Each finger of our robot hand is pulled by a small lead screw, and this part closes the housing behind it. It must guide the screw's foot, set its end play to 0.02 mm, take thrust toward the motor, and carry the motor.

Datum: the motor's face, positive toward the screw.

- Motor: nose thread M9 × 0.5, 2.5 long; body 13 mm across.
- Screw: a steel collar 9.96 across, from 3.0 to 4.5, with a 0.1 mm chamfer on its lower edge. Above it lies a thrust bearing.
- Housing: thread M12.5 × 0.5, 4.7 deep, with its mouth at 0.3.

A finger struck from behind drives the screw down with up to 1.2 kN. In normal use the collar turns at up to 1,380 rpm under light load, greased. Four a hand, so 800 a year.

End play of 0.02 mm is too fine to leave to a stack of machined lengths, so the part is a threaded ring that the fitter screws in until the play is gone, eases, and sets in thread lock. A slot across its face, 1 mm wide and 0.7 mm deep, takes the driver.

The steel collar runs in it, so I use phosphor bronze and need no separate bush. The bore is 10 mm, which leaves 0.04 mm on the collar. Below it a step at 2.98 mm takes the thrust. The ring of contact, from 9 to 9.76 mm, has 11 mm², so a 1.2 kN knock gives about 107 MPa.

The motor's M9 thread fills the rest of the length. At 4.2 mm the ring stands 0.3 mm out of the housing, so the motor seats on the ring and locks against it. Both threads, bore and thrust face are turned in one chucking, which keeps motor and screw in line.

The part in OpenSCAD (millimetres):

```openscad
// Screw retainer.

$fn = 96;

LEAD_IN = 0.3;
NOSE_D = 9;
END_PLAY = 0.02;
RETAINER_SLOT_W = 1;
RETAINER_SLOT_L = 0.7;
SHAFT_END = 3;
SCREW_COLLAR_D = 10;
GLAND_D = 12.5;
GLAND_L = 4.2;

COLLAR_SEAT = SHAFT_END - END_PLAY;
GLAND_RIM = [[GLAND_D - 2 * LEAD_IN, GLAND_L], [GLAND_D, GLAND_L - LEAD_IN]];
SCREW_RETAINER = concat(GLAND_RIM, [
    [GLAND_D, 0],
    [NOSE_D, 0],
    [NOSE_D, COLLAR_SEAT],
    [SCREW_COLLAR_D, COLLAR_SEAT],
    [SCREW_COLLAR_D, GLAND_L]
]);

// A solid of revolution about z through [diameter, z].
module turned(profile) {
    rotate_extrude()
        polygon([for (p = profile) [p[0] / 2, p[1]]]);
}

difference() {
    turned(SCREW_RETAINER);
    cube([2 * NOSE_D, RETAINER_SLOT_W, 2 * RETAINER_SLOT_L], center = true);
}
```
